Please design the cap that closes the encoder end of a servo motor to IP67 and carries the signal connector. Measure z from the joint face, away from the motor, with Y up.

The motor's rear shield offers a bore of 77, 5.5 deep, on a flat collar 89 across, and M3 threads on a 103 circle at 61° and every 90° on. A 1.5 mm O-ring seals the joint.

Under the cap sits a circuit board, 57 across, its top at z 14.2. A plug on it reaches z 21.7, and its five wires loop up to z 26.5.

The connector has a flange 22 square with M2.5 screws on a 16.5 square and a 1 mm gasket. It faces up, seated at y 39, x -17.5, z 20; its body behind the flange is 12.8 across. Keep within z 50. If a die is used, it may have one side slide. We build 60,000 a year.

A closed cup with one sideways seat suits die casting in A380: the cup draws along the axis, and a single slide forms the connector's pad and its 14 mm opening.

Inside, the cup is 71.5 wide at the mouth and ends at z 29, which leaves the wire loop 2.5 mm. Walls are about 3 mm and the end is 3, so the outside stops at z 32. Thickened metal inside the side wall backs the connector's inner screws, which would otherwise break through; all four are tapped 6 deep.

The spigot is turned to 76.96 and 4.5 long. A groove 1.15 deep in it squeezes the 1.5 cord by 22 % against the 77 bore.

Four lugs, 6 mm thick, put the M3 screws outside the O-ring, so their holes can't leak inward. The pad blends into the cup with a radius of 2. Only the joint, the pad and the holes are machined.

The model, in build123d:

```python
"""Encoder cover. Y is up; the joint face, the brief's z 0, lies at z 105 here."""

from functools import cache
from math import cos, radians, sin
from build123d import *

STOCK = 0.6  # on the faces of a die casting that are machined
DRAFT = 1
CAST_EDGE = 0.6
LEAD_IN = 0.5
TAP_DRILL = {2.5: 2.05, 3: 2.5, 4: 3.3, 5: 4.2, 6: 5}
CLEAR = {2.5: 2.9, 3: 3.4, 4: 4.5, 6: 6.6, 8: 9}
SPIGOT_L = 4.5
SPIGOT_PLAY = 0.04
GROOVE_W = 2
GROOVE_DEPTH = 1.15
GROOVE_LAND = 1
COLLAR_Z = 105
COLLAR_D = 89
COVER_END, COVER_D, COVER_RIM_T, COVER_EDGE = 137, (78, 75.5), 2.5, 2
EAR_PCD, EAR_ANGLE, EAR_D, EAR_FOOT, EAR_T = 103, 61, 7.5, 22, 6
PAD_X, PAD_Z, PAD, PAD_TOP, PAD_CORNER, PAD_SCREWS, PAD_BLEND = -17.5, 125, 22, 39, 2.5, 16.5, 2
COVER_SPIGOT_D, COVER_BORE, COVER_TOP_T, PAD_BORE, PAD_TAP_DEPTH, PAD_BACKING = 77, 71.5, 3, 14, 6, 29.5
BOTTOM = (Align.CENTER, Align.CENTER, Align.MIN)
TOP = (Align.CENTER, Align.CENTER, Align.MAX)


def polar(r, angle):
    return r * cos(radians(angle)), r * sin(radians(angle))


def circle_of(pcd, count, first=0):
    return [polar(pcd / 2, first + k * 360 / count) for k in range(count)]


def square_of(side):
    return [(x * side / 2, y * side / 2) for x, y in ((1, 1), (-1, 1), (-1, -1), (1, -1))]


def level(z):
    return Plane.XY.offset(z)


def pad_plane(x, y, z):
    """A connector's seat: it faces up, and its X is the motor's."""
    return Plane((x, y, z), x_dir=(1, 0, 0), z_dir=(0, 1, 0))


EARS = circle_of(EAR_PCD, 4, EAR_ANGLE)


def section(*points):
    """Half section for a revolve, from (radius, z); a third number rounds that corner."""
    with BuildSketch() as half:
        Polygon(*[p[:2] for p in points], align=None)
        for p in points:
            if len(p) > 2:
                fillet(half.vertices().sort_by_distance((*p[:2], 0))[0], p[2])
    return Plane.XZ * half.face()


def spigot(d, root, way):
    """Outline of a spigot with its O-ring groove, from its root to its end."""
    r, land = (d - SPIGOT_PLAY) / 2, root + way * GROOVE_LAND
    far, end = land + way * GROOVE_W, root + way * SPIGOT_L
    return [(r, root), (r, land), (r - GROOVE_DEPTH, land), (r - GROOVE_DEPTH, far), (r, far), (r, end - way * LEAD_IN), (r - LEAD_IN, end)]


def ear_outline():
    """The four lugs of the cover's screws, without the collar."""
    foot, tip = COLLAR_D / 2 - 3, EAR_PCD / 2
    with BuildSketch() as lug:
        Polygon((foot, -EAR_FOOT / 2), (tip + EAR_D / 2, -EAR_D / 2), (tip + EAR_D / 2, EAR_D / 2), (foot, EAR_FOOT / 2), align=None)
        fillet(lug.vertices().group_by(Axis.X)[-1], EAR_D / 3)
    with BuildSketch() as ears:
        with PolarLocations(0, 4, EAR_ANGLE):
            add(lug.sketch)
    return ears.sketch


def cast_lugs(outline, z, height, draft):
    """Drawn up from the parting face, with rounded top edges."""
    with BuildPart() as lugs:
        extrude(level(z) * outline, amount=height, taper=draft)
        fillet(lugs.edges().group_by(Axis.Z)[-1], CAST_EDGE)
    return lugs.part


def tapped(size, depth):
    """A blind tapped hole at each current location, drilled on past the thread."""
    Cylinder(size / 2, depth, align=TOP, mode=Mode.SUBTRACT)
    Cylinder(TAP_DRILL[size] / 2, drill_depth(size, depth), align=TOP, mode=Mode.SUBTRACT)


def drill_depth(size, depth):
    return depth + round(2.5 * (size - TAP_DRILL[size]), 1)


def cover_room():
    start, top = COLLAR_Z - SPIGOT_L - STOCK, COVER_END - COVER_TOP_T
    with BuildPart() as room:
        revolve(section((0, start), (COVER_BORE / 2, start), (COVER_BORE / 2 - 0.8, top, 1.5), (0, top)), Axis.Z)
        with BuildSketch(level(top + 1)):  # backs the receptacle's inner screws
            with Locations((PAD_X + PAD_SCREWS / 2, PAD_BACKING)):
                RectangleRounded(8, 10, 2, align=(Align.CENTER, Align.MIN))
        extrude(amount=PAD_Z - PAD / 2 - top - 1, taper=DRAFT, mode=Mode.SUBTRACT)
    return room.part


def pad_core():
    with BuildPart() as core:
        with Locations(pad_plane(PAD_X, PAD_TOP + 2 * STOCK, PAD_Z)):
            Cone(PAD_BORE / 2 - 0.6, PAD_BORE / 2, 19, align=TOP)
    return core.part


def cover_pad(height):
    with BuildPart() as pad:
        with BuildSketch(pad_plane(PAD_X, PAD_TOP - 18, PAD_Z)):
            RectangleRounded(PAD + 0.6, PAD + 0.6, PAD_CORNER + 0.3)
        extrude(amount=18 + height, taper=DRAFT)
    return pad.part


def pad_blend(start):
    """The pad's blend into the cup's wall; it ends where the cup's edge begins to round."""
    far = COVER_END + 3 * PAD_BLEND
    far_r = (COVER_D[0] + (COVER_D[1] - COVER_D[0]) * (far - start) / (COVER_END - start)) / 2
    with BuildPart() as blend:
        revolve(section((0, start), (COVER_D[0] / 2, start), (far_r, far), (0, far)), Axis.Z)
        add(cover_pad(3 * PAD_BLEND))
        fillet(blend.edges(Select.NEW), PAD_BLEND)
        split(bisect_by=level(COVER_END - COVER_EDGE), keep=Keep.BOTTOM)
        split(bisect_by=pad_plane(0, PAD_TOP - 0.2, 0), keep=Keep.BOTTOM)
    return blend.part


@cache
def encoder_cover_casting():
    face, start, rim = COLLAR_Z - STOCK, COLLAR_Z - SPIGOT_L - STOCK, COLLAR_Z + COVER_RIM_T
    with BuildPart() as casting:
        revolve(section((0, start), (COVER_SPIGOT_D / 2 + STOCK, start), (COVER_SPIGOT_D / 2 + STOCK + 0.2, face), (COLLAR_D / 2, face), (COLLAR_D / 2 - 0.1, rim, 0.8),
                        (COVER_D[0] / 2, rim + 0.4, 1.5), (COVER_D[1] / 2, COVER_END, COVER_EDGE), (0, COVER_END)), Axis.Z)
        add(cover_pad(STOCK))
        add(pad_blend(rim + 0.4))
        add(cast_lugs(ear_outline(), face, EAR_T + STOCK, 2 * DRAFT))
        add(cover_room(), mode=Mode.SUBTRACT)
        add(pad_core(), mode=Mode.SUBTRACT)
    return casting.part


out, spigot_end = EAR_PCD / 2 + EAR_D, COLLAR_Z - SPIGOT_L
with BuildPart() as cover:
    add(encoder_cover_casting())
    revolve(section((out, COLLAR_Z), *spigot(COVER_SPIGOT_D, COLLAR_Z, -1), (0, spigot_end), (0, spigot_end - 2), (out, spigot_end - 2)), Axis.Z, mode=Mode.SUBTRACT)
    with Locations(*EARS):
        Hole(CLEAR[3] / 2)
    with Locations(pad_plane(PAD_X, PAD_TOP, PAD_Z)):
        Box(PAD + 2, PAD + 2, 2, align=BOTTOM, mode=Mode.SUBTRACT)
        with Locations(*square_of(PAD_SCREWS)):
            tapped(2.5, PAD_TAP_DEPTH)

result = cover.part
```
